A battery holder, about 85 g with its cells, has to stay on top of two plastic gearboxes. You design the part that joins them, one on each gearbox. A child places it once, without tools.

Take the rear end of a gearbox's flat top as datum. The flat runs 31 mm forward from there and is 18.8 mm wide, with 0.5 mm rounding along both long edges. The holder's underside is flat above it, apart from a few small windows, and ends 28 mm forward of the datum. Two leads, each 1.2 mm thick, run side by side between gearbox and holder, along the outer 3 mm of the top, and must not be pinched. In the gap between the two gearboxes, 27 mm forward of the datum, a cable tie passes under the holder and stands 1.5 mm above the gearbox tops.

The worst load is a 20 N finger push on a lever that stands on the holder, 28 mm behind the datum and 36 mm above the holder's underside. It slants down and back while the robot is held in the hand. Both parts share it. Indoor use; 60,000 a year.

Double-sided foam takes up small steps between the gearbox halves and needs no holes or screws. It is die-cut on its liner, so the child only peels and presses.

The cable tie sets the thickness. A 1.5 mm pad leaves 0.3 mm over the leads but nothing over the tie, so the holder rests on the tie as soon as the foam is pressed. The pad is therefore 2 mm thick, which leaves 0.5 mm over the tie and 0.8 mm over the leads. The leads set the width. A 15 mm pad, starting at the inner edge's rounding, ends just short of the leads' 3 mm strip.

Length is what resists the finger push, so the pad takes 27 of the 28 mm that lie under the holder, with its rear end close to the datum. The push then acts 42 mm behind the pads' middle and 36 mm above it, so 55 mm away. That is 20 x 55 = 1,100 N mm over 2 x 15 x 27²/6 = 3,645 mm3. The windows in the holder's floor leave about 2,900 mm3 of that, so the pull at the front edge is 0.38 MPa. This is high for foam and has to be tested. The 1 mm corner radii keep a corner from lifting first.

The model, in FreeCAD:

```python
"""Holder tape: x across the gearbox, y along it. The origin, in the middle of the pad's underside, lies 13.8 mm forward of the datum and 8 mm from the gearbox's inner side."""

import FreeCAD as App
import Part
from FreeCAD import Vector

TAPE_T = 2  # 0.5 over the cable tie
HOLDER_TAPE = (15, 27)

width, length = HOLDER_TAPE
tape = Part.makeBox(width, length, TAPE_T, Vector(-width / 2, -length / 2, 0))
corners = [
    e for e in tape.Edges
    if abs(e.Vertexes[0].Z - e.Vertexes[-1].Z) > TAPE_T / 2
]
tape = tape.makeFillet(1, corners)

result = tape
Part.show(result)
```
